- Foot of a vertical lift inside a cabinet. Datum: the lifted column's axis; x right, y back, in mm.
- Stands on four 38 mm legs with M6 bolts at x = -146 and 96, y = -84 and 68.
- Rail post: M6 at (-97.2, ±12), 4 mm dowels at (-97.2, -24) and (-97.2, 0). Round post: M6 at (45, 66).
- Ball screw support at (-22, -68): body 34, four M4 on radius 21 at 45 degrees.
- Motor at (-104.5, -68), standing on the base, shaft down: 56.4 square, pilot 38.1, 5.1 holes on a 47.14 square, shaft 25 long. Its pulley's hub begins 7.7 below the base. The motor shifts 0.5 to tension the belt.
- Rubber buffer, M6 stud, at (-54.4, -30).
- Moving leads need x -25 to 75, y -30 to 35 open.
- Screw thrust: 800 N down at most; posts: 55 N m.
- Room: x -200 to 155, y up to 90.
- 60 a year.

Post, screw and motor must keep their places to each other, so one plate carries all three. I mill it from 12.7 mm aluminium, 270 x 186 mm, with all holes from the same zero. No casting tool pays at 60 a year.

The motor sets the one deep feature. Standing on the plate's top, its 25 mm shaft would reach less than 5 mm into the pulley. A pocket 6.7 deep lowers it, and the shaft then reaches 11 mm in. The 6 mm that remain hold the M4 threads. The pilot hole is 39.3, which leaves 0.6 each way for tensioning, and the pocket is 2.5 wider than the motor on each side.

The screw support sits in a close 34.02 bore, since it sets the screw's line. The rail post is placed by two dowels; its bolts pass through 6.6 holes and only clamp. A window of 110 x 72 leaves room for the leads. Its corner radii are 10 mm, since 12 mm would cut 0.2 into the two front corners of that room.

The part in CadQuery (millimetres):

```python
"""Lift base."""

import math
import cadquery as cq


def sin(angle):
    return math.sin(math.radians(angle))


def cos(angle):
    return math.cos(math.radians(angle))


def polar(radius, angles, centre=(0, 0)):
    return [(centre[0] + radius * cos(a), centre[1] + radius * sin(a)) for a in angles]


def grid(xs, ys):
    return [(x, y) for x in xs for y in ys]


def both(size, middle=0):
    return middle - size, middle + size


def square(side, centre=(0, 0)):
    return grid(both(side / 2, centre[0]), both(side / 2, centre[1]))


CLEAR = {3: 3.4, 4: 4.5, 5: 5.5, 6: 6.6}  # ISO 273 medium
DOWEL_FREE = 4.02
LEAD_IN = 0.5
THREE_EIGHTHS = 9.53
HALF = 12.7
THREE_QUARTERS = 19.05
FLOOR = THREE_EIGHTHS
TOOTH = 3
LIFT_STAGE = (20, 20, 75, 9, 0)


def pitch_radius(teeth):
    return teeth * TOOTH / (2 * math.pi)


def centres(stage):
    """The distance between the axes at which the belt, less its spare teeth, is tight."""
    step, span = pitch_radius(stage[1]) - pitch_radius(stage[0]), (stage[2] - stage[4] - (stage[0] + stage[1]) / 2) * TOOTH
    distance = span / 2
    for _ in range(20):
        lean = math.asin(step / distance)
        distance = (span - 2 * step * lean) / (2 * math.cos(lean))
    return distance


LEG_H, LEGS = 38, grid((-146, 96), (-84, 68))
BASE_X, BASE_Y, BASE_Z = (-160, 110), (-102, 84), FLOOR + LEG_H
BASE_TOP = BASE_Z + HALF
WEB_X = -48
RAIL_STACK = 28
RAIL_X = WEB_X - HALF - RAIL_STACK
POST_AT = (45, 66)
RAIL_SEAT = 1
POST_FRONT = RAIL_X + RAIL_SEAT
POST_X = POST_FRONT - THREE_QUARTERS / 2
POST_SCREWS, POST_DOWELS = grid([POST_X], both(12)) + [POST_AT], grid([POST_X], (-24, 0))
SCREW_AT = (-22, -68)
SUPPORT_SCREWS = polar(21, (45, 135, 225, 315), SCREW_AT)
SUPPORT_D = 34
LIFT_MOTOR_AT, LIFT_MOTOR_Z = (SCREW_AT[0] - centres(LIFT_STAGE), SCREW_AT[1]), BASE_Z + 6
NEMA23 = (56.4, 56, 47.14, 38.1, 8, 25)
LOWER_BUFFER = (WEB_X - HALF / 2, -30)
TENSION = 1.2  # added to the pilot hole's diameter: half of it each way


def block(xs, ys, zs, radius):
    return (
        cq.Workplane("XY", origin=(xs[0], ys[0], zs[0]))
        .box(xs[1] - xs[0], ys[1] - ys[0], zs[1] - zs[0], centered=False)
        .edges("|Z")
        .fillet(radius)
    )


sunk = BASE_TOP - LIFT_MOTOR_Z
motor_half = NEMA23[0] / 2 + 2.5

base = (
    block(BASE_X, BASE_Y, (0, HALF), 12)
    # room for the carriage's leads, whose front corners a radius of 12 would cut
    .cut(block((-30, 80), (-32, 40), (0, HALF), 10))
    .cut(block(both(motor_half, LIFT_MOTOR_AT[0]), both(motor_half, LIFT_MOTOR_AT[1]), (HALF - sunk, HALF), 6))
)

base = (
    base.faces(">Z")
    .workplane(origin=(0, 0, HALF))
    .pushPoints([LIFT_MOTOR_AT])
    .hole(NEMA23[3] + TENSION)
    .pushPoints(square(NEMA23[2], LIFT_MOTOR_AT) + SUPPORT_SCREWS)
    .hole(4)
    .pushPoints([SCREW_AT])
    .cskHole(SUPPORT_D + 0.02, SUPPORT_D + 0.02 + 2 * LEAD_IN, 90)
    .pushPoints([LOWER_BUFFER])
    .hole(6)
    .pushPoints(LEGS + POST_SCREWS)
    .hole(CLEAR[6])
    .pushPoints(POST_DOWELS)
    .hole(DOWEL_FREE)
)

result = base
```
